Our benchtop pipetting robot drops its used tips into a bin, and this part is the bin's floor and two long sides. Two flat plates, 2 mm thick and cut to its inside, close the ends so that leftover drops stay in.

The bin stands loose in a pocket in the deck, 208 x 87 mm and 2 mm deep, with 5 mm corner radii. The technician lifts it out and washes it in detergent; in place it gets wiped with 70% ethanol. It should hold the tips from two boxes: 192 pieces, each 71 mm long, 8.6 mm across and 0.7 g. Their level should be visible from outside.

From the pocket's centre, the neighbouring labware carriers start 112.5 mm to the left and 48 mm to the rear. The head's underside can come down to 118 mm above the deck. We build 200 robots a year, with one bin each.

The load is only 192 x 0.7 g = 134 g of tips, so washing, visibility and cost decide this part. I use 2 mm clarified polypropylene sheet. It stands ethanol and detergent, shows the fill level, and lets end plates of the same sheet be welded in.

At 200 a year a mould wouldn't pay. The blank is laser cut and bent hot over a form. Floor and sides are one piece, so the long lower edges have no seam to leak.

The trough is 205 x 84 mm, 3 mm less than the pocket each way, so it drops in easily. The bends are 4.5 mm outside and 2.5 mm inside: round enough to wipe out, yet still steep where they meet the pocket's 2 mm edge, so the bin doesn't ride over it easily.

At 104 mm high it stands 102 mm above the deck, 16 mm below the lowered head. With the ends in, it holds about 201 x 80 x 102 mm = 1.6 litres. The tips, counted as full cylinders, take 0.8 litres, so a loose heap should fit; to be tested.

The part in build123d (millimetres):

```python
"""Bin trough."""

from build123d import *

SHEET = 1.52
BIN_L = 205
BIN_W = 84
BIN_H = 104
BIN_T = 2
BIN_R = 4.5


def bent(*points, t=SHEET, radius=0):
    """The section of a bent sheet, from the corners of its outside, taken anticlockwise."""
    with BuildSketch() as section:
        with BuildLine():
            FilletPolyline(*points, radius=radius or 2 * t)
            offset(amount=t, side=Side.LEFT)
        make_face()
    return section.sketch


y = BIN_W / 2
with BuildPart() as trough:
    with BuildSketch(Plane.YZ):
        add(bent((-y, BIN_H), (-y, 0), (y, 0), (y, BIN_H), t=BIN_T, radius=BIN_R))
    extrude(amount=BIN_L / 2, both=True)

result = trough.part
```
